- A claw for a two-jaw gripper that holds raw round castings of 105 to 130 mm and up to 25 kg. Two claws sit on each jaw, one on either side.
- Datum: the jaw's middle, x outward; y = 0 lies 2 mm above a fixed plate.
- Jaw: 40 mm wide, top at y = 28, two M8 threads at x = ±11, y = 16.
- Travel: the jaw's middle stands 66 mm from the gripper's centre when open, 36 when shut.
- The casting's axis is square to the claw's flat side.
- Contact is through bought carbide-pointed pads: 13 mm hexagon, 5 mm high, M5 × 8 stud.
- Force: 400 N closing per claw.
- Abrasive dust and rough castings.
- 6,000 a year.

The claw is a profile in one plane, so I laser cut it from S355 plate and then drill and tap the pad holes in a jig.

A V centres any diameter in the range. Its apex is at x = 30, y = 88, and each flank leans 30° from the claw's length. A 105 mm casting touches 33 mm along the flank and a 130 mm one 40 mm. One pad per flank at 36 mm, 13 mm wide, covers both. Shut, the pads close on 104 mm.

The V's height keeps a 130 mm casting about 2 mm clear of the jaw and of the claw's foot. The plate is 10 mm thick because the M5 studs enter its edge, with 2.5 mm of steel left on each side. Behind the apex about 29 mm of width remains. One pad's 231 N bends that section with less than 10 MPa.

The model, in CadQuery:

```python
"""Finger. A claw with a V for raw round castings of 105 to 130 across and up to 25 kg; x is outward from the jaw's middle.
Open, the pads stand 141 apart; shut, they close on 104. The eight pads press with 1850 N in all, and their points bite into the casting's skin:
at a friction of 0.4 they hold 740 N along the V, three times the weight."""

from math import cos, radians, sin
import cadquery as cq

PITCH = {3: 0.5, 4: 0.7, 5: 0.8, 6: 1, 8: 1.25, 10: 1.5, 12: 1.75, 14: 1.5, 16: 2, 18: 1.5, 20: 2.5, 24: 2}  # M14, M18 and M24 are fine threads
CLEARANCE = {3: 3.4, 4: 4.5, 5: 5.5, 6: 6.6, 8: 9, 10: 11, 12: 13.5, 16: 17.5, 24: 26}
FINGER_LENGTH = 132


def both(size):
    return -size / 2, size / 2


FINGER = 10
FINGER_SCREWS = [(x, 16) for x in both(22)]
VEE, VEE_FLANK = (30, FINGER_LENGTH - 44), 30  # the V's apex, and the degrees between each flank and the finger's length
GRIP_PAD_AT = 36
GRIP_PAD_STUD = (5, 8)


def on_flank(side, long):
    """The point that far from the V's apex, on its upper (1) or lower (-1) flank."""
    lean = radians(VEE_FLANK)
    return VEE[0] - long * sin(lean), VEE[1] + side * long * cos(lean)


def finger_blank():
    tip = FINGER_LENGTH
    upper, lower = on_flank(1, 46), on_flank(-1, 68)
    # a third number rounds that corner
    corners = [(-25, 2, 3), (25, 2, 6), (VEE[0] + 32, VEE[1], 24), (30, tip, 6), (upper[0], tip, 2), (*upper, 3),
               (*VEE, 6), (*lower, 6), (-25, lower[1], 8)]
    blank = cq.Workplane("XY").polyline([(x, y) for x, y, _ in corners]).close().extrude(FINGER)
    for x, y, radius in corners:
        blank = blank.edges(cq.selectors.NearestToPointSelector((x, y, FINGER / 2))).fillet(radius)
    screws = cq.Workplane("XY").pushPoints(FINGER_SCREWS).circle(CLEARANCE[8] / 2).extrude(FINGER)
    return blank.cut(screws)


result = finger_blank()

# grip pads: tapped holes, square to the flanks
size, depth = GRIP_PAD_STUD[0], GRIP_PAD_STUD[1] + 2
drill, deep = size - PITCH[size], depth + 3 * PITCH[size]
for side in (1, -1):
    lean = radians(side * VEE_FLANK)
    flank = cq.Plane(origin=(*on_flank(side, GRIP_PAD_AT), FINGER / 2), xDir=(0, 0, 1), normal=(-cos(lean), -sin(lean), 0))
    for d, length in ((drill, deep), (size, depth)):
        result = result.cut(cq.Workplane(flank).circle(d / 2).extrude(-length))
```
